- Needed: 40,000 a year, two to each portable painter's box.
- It closes a drawer, stops it at the shut position and gives the fingers something to pull.
- Case: opening 250 mm wide and 36 mm high, between 10 mm walls whose outer faces are 270 mm apart. The drawer has 0.5 mm of play a side. A second drawer sits 39 mm higher.
- Drawer sides: 7 mm thick, 35 mm high, mid-planes 242 mm apart, lower edges level with the front's. Their top long edges are bevelled 1 mm.
- Drawer bottom: 3 mm thick, its underside 4 mm above the lower edge.
- Latch: a hook plate sits on the right end face, centred 19 mm above the lower edge. Its two 2.5 mm screws are 8 mm apart and reach 9.5 mm in. The latch pulls it toward the case with about 100 N.
- The drawer holds 1 kg; humidity is 35 to 70%.

Stopping the drawer is simplest if the front is larger than the opening, so it lands on the wall ends. At 271 mm it still covers both walls when the drawer sits 0.5 mm to one side. At 38 mm high it leaves 1 mm to the front above.

It is 10 mm beech. The whole thickness stands proud of the case, and the fingers pull on its edges; the outer long edges are rounded 2 mm.

The sides glue into housings 7.1 mm wide and 5 mm deep, which stop 2.9 mm below the top so that the joint is hidden from above. A router leaves 1.6 mm corners there, and the sides' bevels clear them. The groove for the bottom is 3.2 mm wide and 3 mm deep, and ends inside the housings.

The hook's pilots enter end grain, which is poor in withdrawal, but the latch loads the screws mainly sideways, at 50 N each. They are 9.6 mm deep and end 1.3 mm short of the housing.

The model, in CadQuery:

```python
"""Drawer front. y runs up from the lower edge and z inward from the outer face, so the right end, seen from the front, is at -x."""

import cadquery as cq

WIDTH = 270
WALL = 10
FIT = 0.1
PLAY = 0.5
GROOVE_W = 3.2
DRAWER_W, DRAWER_H, DRAWER_T = WIDTH - 2 * (WALL + PLAY), 35, 7
FRONT_W, FRONT_H, FRONT_ROUND = WIDTH + 2 * PLAY, 38, 2
HOUSING_DEEP = 5
HOUSING_R = 1.6
DRAWER_GROOVE_AT, DRAWER_GROOVE_DEEP = 4, 3
SIDE_X, HOUSING_TOP = (DRAWER_W - DRAWER_T) / 2, DRAWER_H + FIT
KEEPER_PILOT = (1.8, 9.6)
KEEPER_SCREW_Y = 4
ON_EDGE = (True, False, False)

front = (
    cq.Workplane("XY")
    .box(FRONT_W, FRONT_H, WALL, centered=ON_EDGE)
    .faces("<Z")
    .edges("|X")
    .fillet(FRONT_ROUND)
)

# stopped housings for the sides
housings = (
    cq.Workplane("XY", origin=(0, 0, WALL - HOUSING_DEEP))
    .pushPoints([(SIDE_X, 0), (-SIDE_X, 0)])
    .rect(DRAWER_T + FIT, 2 * HOUSING_TOP)
    .extrude(HOUSING_DEEP)
    .edges("|Z")
    .fillet(HOUSING_R)
)

groove = cq.Workplane("XY", origin=(0, DRAWER_GROOVE_AT, WALL - DRAWER_GROOVE_DEEP)).box(
    2 * SIDE_X, GROOVE_W, DRAWER_GROOVE_DEEP, centered=ON_EDGE
)

pilot_d, pilot_depth = KEEPER_PILOT
keeper_pilots = (
    cq.Workplane("YZ", origin=(-FRONT_W / 2, 0, 0))
    .pushPoints([(FRONT_H / 2 + i * KEEPER_SCREW_Y, WALL / 2) for i in (1, -1)])
    .circle(pilot_d / 2)
    .extrude(pilot_depth)
)

result = front.cut(housings).cut(groove).cut(keeper_pilots)
```
